- Leads room air from under an incubator up to a box on its chamber's wall. The air moves only by its own warmth, so the way must be as open as possible.
- Datum: the underside of the cabinet's base, 28.5 mm above the bench.
- The base holds a rubber grommet of 15 mm bore, whose lip hangs 2 mm below the datum.
- The box's floor is 1 mm stainless 304. Its underside is 110.5 mm above the datum, with a 15.1 mm hole in line with the grommet. This joint must be airtight.
- Mineral wool surrounds the duct up to 70.5 mm above the datum, and no air may reach it. From there to the box, the duct crosses the air gap round the heated chamber.
- The box reaches 80 °C and the base stays near 20 °C, so little heat should run down.
- There is no load beyond its own weight.
- Two per cabinet, 6,000 a year.

A straight, airtight pipe with the widest possible bore is wanted, so a length of 15 x 1 mm stainless 304 tube is sawn off square, tumbled and passivated. Tumbling takes off burrs that would cut the grommet.

The 1 mm wall leaves a 13 mm bore, or 133 mm². A 2 mm wall would leave only 95 mm². It also matches the box's floor, so the weld heats both alike. The air gap is about as hot as the box, so only the 70 mm in the wool holds heat back: the thin steel leaks 15 x 0.000044 x 60 / 0.07 = 0.6 W at 80 °C.

The length is 115.5 mm. The top ends flush with the inner face of the box's floor, and the bottom stands 4 mm below the base, 2 mm past the grommet's lip, so the rubber surrounds it over its full depth. A 15 mm bore, no smaller than the tube, wouldn't grip, and air could creep past it to the wool. So the grommet's designer is asked for one of 14 mm bore for the same hole in the base: 1 mm under the tube, it grips all round. The mouth is then 24.5 mm above the bench. The ring of space under it is 3.14 x 13 x 24.5 = 1,000 mm², so the bench doesn't choke it.

CAD program (OpenSCAD, mm):

```openscad
// Inlet duct, upright. z = 0 is its lower end, 4 mm below the underside of the base.

$fn = 96;

SKIN = 1;
PLATE = 1.5;
UNDER = 30;
MID = 284;
FOOT = UNDER - PLATE;
RIB_PITCH = 80;
AIR_BOX = [228, 50];
AIR_Z = MID - 1.5 * RIB_PITCH;
INLET_D = 15;
INLET_DROP = 4;
INLET_L = AIR_Z - AIR_BOX[1] / 2 + SKIN - FOOT + INLET_DROP;

d = INLET_D;
bore = INLET_D - 2;
length = INLET_L;
eps = 0.01;

difference() {
    cylinder(d = d, h = length);
    translate([0, 0, -eps])
        cylinder(d = bore, h = length + 2 * eps);
}
```
